In an air gripper each finger slides between two rows of small rollers, and a screw at each end of the finger's 8 mm wide foot has to keep those rows from creeping out; that makes 4,800 screws a year. It goes into an M2.5 hole, threaded 4.7 mm deep and countersunk at 90° to 2.8 mm across, on the foot's centreline, and must cover the rollers, whose nearest corners lie 3.3 mm to either side. A plate passes 3.96 mm from the screw's axis, and when the gripper shuts only 1.6 mm is left between the foot's end and the middle, where an identical screw comes the other way.

A standard M2.5 head is too narrow to reach rollers 3.3 mm off the axis, so this screw is made specially. The head is 7.4 mm across: it overlaps the roller corners by 0.4 mm and clears the plate by 0.26 mm. At 1.2 mm high it leaves 0.8 mm between two facing heads when the gripper shuts.

Such a thin head has little room for a drive. The 1.3 mm hexagon socket is 1 mm deep, which alone would leave 0.2 mm of steel beneath it. A cone under the head, 0.4 mm long and 2.7 mm across at its top, sits in the hole's countersink and carries the metal past the socket's floor and into a 1.9 mm neck. The neck also gives the threading tool its run-out.

The shank is 4 mm long with 2.9 mm of thread, enough for a screw that only stops creeping rollers. Free-cutting 11SMnPb30 turns cleanly at this size. The socket is broached and the screw blackened.

CAD program (FreeCAD, mm):

```python
"""Stopper screw."""

import math

import FreeCAD as App
import Part
from FreeCAD import Vector

DRILL_POINT = 140
EDGE = 0.3  # lead-in chamfers
STOPPER_D = 7.4
STOPPER_H = 1.2
STOPPER_M = 2.5
STOPPER_L = 4
STOPPER_NECK_D, STOPPER_NECK_L, STOPPER_CONE = 1.9, 1.1, 0.4  # the cone carries the head past the socket's floor
STOPPER_KEY, STOPPER_SOCKET = 1.3, 1


def point_length(d):
    """Length of a drill's point."""
    return d / 2 / math.tan(math.radians(DRILL_POINT / 2))


r, m, neck = STOPPER_D / 2, STOPPER_M / 2, STOPPER_NECK_D / 2
profile = [(0, -STOPPER_L), (neck, -STOPPER_L), (m, m - neck - STOPPER_L), (m, -STOPPER_NECK_L), (neck, -STOPPER_NECK_L),
           (neck, -STOPPER_CONE), (neck + STOPPER_CONE, 0), (r, 0), (r, STOPPER_H - EDGE), (r - EDGE, STOPPER_H), (0, STOPPER_H)]
points = [Vector(x, 0, z) for x, z in profile]
screw = Part.Face(Part.makePolygon(points + points[:1])).revolve(Vector(0, 0, 0), Vector(0, 0, 1), 360)

corner = STOPPER_KEY / 2 / math.cos(math.pi / 6)
points = [Vector(corner * math.cos(i * math.pi / 3), corner * math.sin(i * math.pi / 3), STOPPER_H) for i in range(6)]
socket = Part.Face(Part.makePolygon(points + points[:1])).extrude(Vector(0, 0, -STOPPER_SOCKET))
screw = screw.cut(socket)

point = point_length(STOPPER_KEY)
screw = screw.cut(Part.makeCone(0, STOPPER_KEY / 2, point, Vector(0, 0, STOPPER_H - STOPPER_SOCKET - point)))

result = screw
Part.show(result)
```
